This part closes the top of a slew bearing housing and feeds shop air into the hollow spindle that turns inside it. Datum is the housing's top face, a ring from 124.97 mm bore to 160 mm outside. The upper bearing in that bore ends 3.75 mm below datum. The cap stands still; the spindle turns slowly by hand, up to 310 degrees.

Above datum the spindle carries a 90 mm nut up to 10.3 mm and a thread up to 13 mm. Then comes a nose of 24.7 mm diameter that ends at 35 mm. The nose has a 21 x 2.5 O-ring at 27 mm, in a groove of 21 mm diameter. Air arrives at 6.2 bar through a G1/4 elbow that points up on the axis. Dust must stay out of the bearings. Forty a year.

Apart from the screw holes, all the features are round and share one axis, and the O-ring needs a true bore, so I turn it from 6061-T6 and anodise it.

A 3 mm spigot of 124.87 mm centres the cap in the housing bore. Inside, a chamber 104 wide and 18 deep clears nut and thread. Above it a 25 mm bore takes the spindle's nose. The 2.5 mm cord has 2.0 mm between groove and bore, a squeeze of 20%, and a tapered mouth leads the ring in. The bore ends at 38 mm, 3 mm over the nose. From there the G1/4 port runs 14 mm to the top.

Air pushes up with only 0.62 MPa x 491 mm2 = 304 N. Four M6 screws on a 144 mm circle hold that easily, in an 8 mm rim. The boss is 116 in diameter, which leaves the screw heads free.

The model, in build123d:

```python
"""Swivel cap. Shuts the housing, and passes the air into the turning spindle."""

import math
from build123d import *

CLEAR = {4: 4.5, 5: 5.5, 6: 6.6, 8: 9, 10: 11, 12: 13.5, 16: 17.5}
G14 = 13.16
SLEW_BEARING = (70, 125, 26.25, 24, 21, 20, 16, 180, 200)  # 30214: bore, outside, width, cone, cup, rollers, race angle, apex, apex to roller
SPINDLE_NOSE = 25
CAP_D, CAP_RIM, CAP_ROOM, CAP_PCD, CAP_BOSS, CAP_H = 160, 8, (104, 18), 144, 116, 52
CAP_PILOT, CAP_SWIVEL, CAP_SHOULDER, CAP_NECK = 3, 38, 26, 50
UP = (Align.CENTER, Align.CENTER, Align.MIN)
MZ = (0, 0, -1)


def sin(degrees):
    return math.sin(math.radians(degrees))


def cos(degrees):
    return math.cos(math.radians(degrees))


def tan(degrees):
    return math.tan(math.radians(degrees))


def spot(origin, way, x=None):
    """A place at origin with its z along way."""
    return Location(Plane(origin, x_dir=x, z_dir=way))


def circle_of(d, count, start=0):
    return [(d / 2 * cos(start + 360 * k / count), d / 2 * sin(start + 360 * k / count)) for k in range(count)]


def outline(points, radius=0, plane=Plane.XY):
    """A polygon of (x, y) or (x, y, radius) with rounded corners."""
    turning = sum(a[0] * b[1] - b[0] * a[1] for a, b in zip(points, points[1:] + points[:1]))
    points = points if turning > 0 else points[::-1]
    with BuildSketch(plane) as sketch:
        Polygon(*[p[:2] for p in points], align=None)
        for p in points:
            if r := p[2] if len(p) > 2 else radius:
                fillet(sketch.vertices().sort_by_distance((*p[:2], 0))[0], r)
    return sketch.sketch


def half_section(points):
    """A turned piece's section, as (radius, z)."""
    return outline(points, plane=Plane.XZ)


def drilled(at, along, d, through):
    return {"at": at, "along": along, "d": d, "depth": through + 1}


def cut_holes(holes):
    """Cuts the holes into the piece that is being built."""
    for hole in holes:
        d, tip = hole["d"], hole["d"] / 2 / tan(59)
        with Locations(spot(hole["at"], hole["along"])):
            Cylinder(hole.get("ream", d) / 2, hole["depth"], align=UP, mode=Mode.SUBTRACT)
            if "tap" in hole:
                Cylinder(hole["tap"] / 2, hole["tap_depth"], align=UP, mode=Mode.SUBTRACT)
            if "countersink" in hole:
                Cone(hole["countersink"] / 2, 0, hole["countersink"] / 2, align=UP, mode=Mode.SUBTRACT)
            with Locations((0, 0, hole["depth"])):
                Cone(d / 2, 0, tip, align=UP, mode=Mode.SUBTRACT)


SLEW_SEAT = SLEW_BEARING[1] / 2 - 0.015
CAP_SCREWS = circle_of(CAP_PCD, 4, 45)
CAP_OUTSIDE = [(SLEW_SEAT - 0.6, -CAP_PILOT), (SLEW_SEAT - 0.05, 0.6 - CAP_PILOT), (SLEW_SEAT - 0.05, 0), (CAP_D / 2 - 0.5, 0), (CAP_D / 2, 0.5), (CAP_D / 2, CAP_RIM - 0.5), (CAP_D / 2 - 0.5, CAP_RIM), (CAP_BOSS / 2, CAP_RIM), (CAP_BOSS / 2, CAP_SHOULDER - 2),
               (CAP_BOSS / 2 - 2, CAP_SHOULDER), (CAP_NECK / 2, CAP_SHOULDER), (CAP_NECK / 2, CAP_H - 1), (CAP_NECK / 2 - 1, CAP_H)]
CAP_INSIDE = [(CAP_ROOM[0] / 2 + 0.5, -CAP_PILOT), (CAP_ROOM[0] / 2, 0.5 - CAP_PILOT), (CAP_ROOM[0] / 2, CAP_ROOM[1]), (SPINDLE_NOSE / 2 + 1, CAP_ROOM[1]), (SPINDLE_NOSE / 2, CAP_ROOM[1] + 2.5), (SPINDLE_NOSE / 2, CAP_SWIVEL), (G14 / 2, CAP_SWIVEL), (G14 / 2, CAP_H)]
CAP_HOLES = [drilled((x, y, CAP_RIM), MZ, CLEAR[6], CAP_RIM) for x, y in CAP_SCREWS]
profile = CAP_OUTSIDE + CAP_INSIDE[::-1]
holes = CAP_HOLES

with BuildPart() as piece:
    revolve(half_section(profile), axis=Axis.Z)
    cut_holes(holes)

result = piece.part
```
